- Holds the soldered end of a flat cable that is snatched out of its folds in milliseconds. No pull may reach the solder.
- Cable: polyimide, 10 mm wide and 0.04 mm thick, lying on a flat aluminium face. It folds back over the clamp, so the clamp should be thin.
- A silicone pad, 10 × 4 × 0.5 mm, lies between clamp and cable and should be squeezed by about a fifth.
- Two M1.6 × 5 screws, 15 mm apart, one on each side of the cable. Their threaded holes are 4.6 mm deep.
- Fitted at room temperature, used at -120 °C after 30,000 g.
- Four a year.

The squeeze on the pad should not depend on how hard someone turns an M1.6 screw. So the clamp's ends sit metal to metal on the face, and a recess sets the gap. It is 0.44 mm deep: less 0.04 mm of cable, 0.40 mm is left for a 0.5 mm pad, which is a fifth of squeeze.

The recess is 11 mm long, half a millimetre more than the cable at each side. The bar is 19 mm long with round ends, 4 mm wide like the pad, and has two 1.8 mm holes.

It is 1.6 mm thick, since the cable has to fold round it; 1.16 mm remains over the pad. Stainless 316 keeps so thin a bar stiffer than aluminium would, and stays tough in the cold. Recess, holes and outline are milled from flat bar.

The snatch pulls a cable 0.04 mm thick tight round the bar's long edges. Sharp edges can cut it or crack its copper, so those of the top and of the recess are rounded to 0.3 mm, over seven times the cable's thickness. At the top the rounding runs on round the ends, and leaves a flat 3.4 mm wide for the 3 mm screw heads. In the recess it leaves the pad its full squeeze over 3.4 of its 4 mm. At four a year, the roundings are filed and polished by hand.

The part in build123d (millimetres):

```python
"""Tail clamp. Lies inside the ribbon's first fold, so that no pull reaches the soldered end."""

from build123d import *

CLEAR = {1.6: 1.8, 2: 2.2, 2.5: 2.9, 3: 3.4, 4: 4.5}
TAIL_CLAMP_W = 4
TAIL_CLAMP_T = 1.6
TAIL_CLAMP_SCREW_Y = 7.5
TAIL_CLAMP_RELIEF = 0.44
TAIL_CLAMP_SPAN = 11
TAIL_CLAMP_EDGE = 0.3  # radius of the edges that the ribbon is pulled round
UP = (0, 0, 1)


def tail_clamp_outline():
    with BuildSketch() as sketch:
        SlotCenterToCenter(2 * TAIL_CLAMP_SCREW_Y, TAIL_CLAMP_W, rotation=90)
    return sketch.sketch


with BuildPart() as clamp:
    extrude(tail_clamp_outline(), amount=TAIL_CLAMP_T, dir=UP)
    fillet(clamp.edges().group_by(Axis.Z)[-1], TAIL_CLAMP_EDGE)
    with BuildSketch(Plane.XZ):  # the recess, with its long edges rounded
        Rectangle(2 * TAIL_CLAMP_W, 2 * (TAIL_CLAMP_RELIEF + TAIL_CLAMP_EDGE))
        with Locations((0, (TAIL_CLAMP_RELIEF + TAIL_CLAMP_T) / 2)):
            RectangleRounded(TAIL_CLAMP_W, TAIL_CLAMP_T - TAIL_CLAMP_RELIEF, TAIL_CLAMP_EDGE, mode=Mode.SUBTRACT)
    extrude(amount=TAIL_CLAMP_SPAN / 2, both=True, mode=Mode.SUBTRACT)
    with Locations((0, TAIL_CLAMP_SCREW_Y), (0, -TAIL_CLAMP_SCREW_Y)):
        Hole(CLEAR[1.6] / 2)

result = clamp.part
```
